Small metal brackets leave a vibratory bowl in a row and must reach a nest without turning or jamming. This part guides them. Datum: its inlet end, on the running floor.

- Bracket: 30 mm long, 9 mm wide, 14 mm high, travelling lengthwise.
- The bowl's outlet ends at x = -1, 0.5 mm higher, and may stand a little to one side.
- The nest begins at x = 414.5, 1 mm lower.
- A carriage passes under the last 20 mm; its top is at -15 mm.
- A linear vibrator carries the part from below by two M4 screws at x = 99 and 219; its height is adjustable.
- A laser at x = 365.2 looks straight down and must see no floor when no bracket is there.
- 20 a year.

Brackets slide here all day, so the running faces are steel: C45 bright bar, 20 mm square and 413 mm long. One milled groove does the guiding. It is 10 mm wide, which gives a 9 mm bracket 1 mm of play and far too little room to turn. It is 6 mm deep, so the upper 8 mm of the bracket stays free.

The bar leaves 14 mm under the running floor, and the carriage passes 1 mm below that. A bar more than 1 mm deeper would hit it.

At the inlet the groove is 16 mm wide and narrows at 10° a side over 17 mm. A bracket from an outlet that is slightly off is steered in rather than caught on an edge. A 3 mm hole right through the floor lets the laser's beam pass when the row is empty. Two blind M4 threads underneath take the vibrator's screws.

The model, in CadQuery:

```python
"""Track. x = 0 is the inlet end and z = 0 the bar's underside, so the running floor lies at z = 14."""

import math
import cadquery as cq

PITCH = {3: 0.5, 4: 0.7, 5: 0.8, 6: 1, 8: 1.25, 10: 1.5, 12: 1.75, 16: 2, 24: 3}

BRACKET = (30, 9, 14)  # long, wide, high
ROLLER_POCKET = -9
POCKET_LONG = 8.6
LANE_PLAY, LANE_DEEP, FLARE = 1, 6, 10  # FLARE: degrees of each lead-in


def flared(start, end, wide, mouth, y=0):
    """A groove along x, seen from above; its mouth is wider by so much on each side."""
    side = [(start, wide / 2 + mouth), (start + mouth / math.tan(math.radians(FLARE)), wide / 2), (end, wide / 2)]
    return [(u, y - v) for u, v in side] + [(u, y + v) for u, v in side[::-1]]


HIGH_BOWLS = [(-1460, -225), (-1460, 255)]
OUTLET_X = 110  # where a bowl's ledge ends, after a straight run from x = 0
TRACK_SIDE, TRACK_MOUTH = 20, 3
TRACK_X = HIGH_BOWLS[0][0] + OUTLET_X + 1
STAGE_X = -920

WIDE = BRACKET[1] + LANE_PLAY
LENGTH = STAGE_X - BRACKET[0] / 2 - 1 - TRACK_X
LINEAR_X = -1190
LINEAR_SCREWS = [(-60, 0), (60, 0)]
TAP_D, TAP_DEEP = 4, 8
SIGHT = 3  # a hole under each part sensor lets its beam through when no part is there

RAM_ROD = 4
GATE_X = ROLLER_POCKET - BRACKET[0] + (RAM_ROD - POCKET_LONG) / 2 - 0.5  # here a gate pin comes down from above the track; its cone enters the second bracket's pocket and draws the row back from the nest
ROW_EYE = GATE_X - 22

track = cq.Workplane("XY").box(LENGTH, TRACK_SIDE, TRACK_SIDE, centered=(False, True, False))

lane = (
    cq.Workplane("XY", origin=(0, 0, TRACK_SIDE))
    .polyline(flared(0, LENGTH, WIDE, TRACK_MOUTH))
    .close()
    .extrude(-LANE_DEEP)
)
track = track.cut(lane)

# A blind thread has its core drilled three pitches deeper.
screws = cq.Workplane("XY", origin=(LINEAR_X - TRACK_X, 0, 0)).pushPoints(LINEAR_SCREWS)
threads = screws.circle(TAP_D / 2).extrude(TAP_DEEP)
cores = screws.circle((TAP_D - PITCH[TAP_D]) / 2).extrude(TAP_DEEP + 3 * PITCH[TAP_D])
track = track.cut(threads).cut(cores)

sight = cq.Workplane("XY", origin=(STAGE_X + ROW_EYE - TRACK_X, 0, 0)).circle(SIGHT / 2).extrude(TRACK_SIDE)
track = track.cut(sight)

result = track
```
